Control surfaces on an unmanned aircraft hang on small hinges, each with a 3.5 mm nylon peg that passes through a 3 mm plywood spar. The spar alone gives the peg too little hold, so a backing piece sits on its inner face. That face is 6 mm from the hinge pin, and the peg ends 16 mm from the pin. The skins leave at least 7 mm above and below the peg's axis. A stalled servo can pull on one hinge with about 70 N. Each aircraft has 14 such hinges, which makes 1,680 pieces a year.

All this piece does is lengthen the glued hold of the peg. Spruce is light, takes the same adhesive as the plywood, and can be sawn from strip and drilled in seconds, which matters at 1,680 a year.

It is 10 mm long, from the spar's face to the end of the peg, so none of the peg behind the spar is left unbonded. That gives π x 3.5 x 10 = 110 mm² of glue, and 70 N pulls on it with only 0.64 MPa. The hole is 3.6 mm for a thin glue line. At 8 mm high it clears the skins by about 3 mm, and its 16 mm width spreads the pull over the spar.

The model, in CadQuery:

```python
"""Fork block. For a fork's peg (0) or an eye's (1); the hinge's pin lies on y."""

import cadquery as cq

RIB = 3
HINGE_GAP = 3
HINGE_PEG = 3.5
HINGE_BLOCK, HINGE_REACH = (16, 8), (16, 12)  # blocks behind the spars, in which the pegs of fork and eye are bonded over their whole reach
k = 0

result = (
    cq.Workplane("YZ")
    .workplane(offset=HINGE_GAP + RIB)
    .rect(*HINGE_BLOCK)
    .circle(HINGE_PEG / 2 + 0.05)
    .extrude(HINGE_REACH[k] - HINGE_GAP - RIB)
)
```
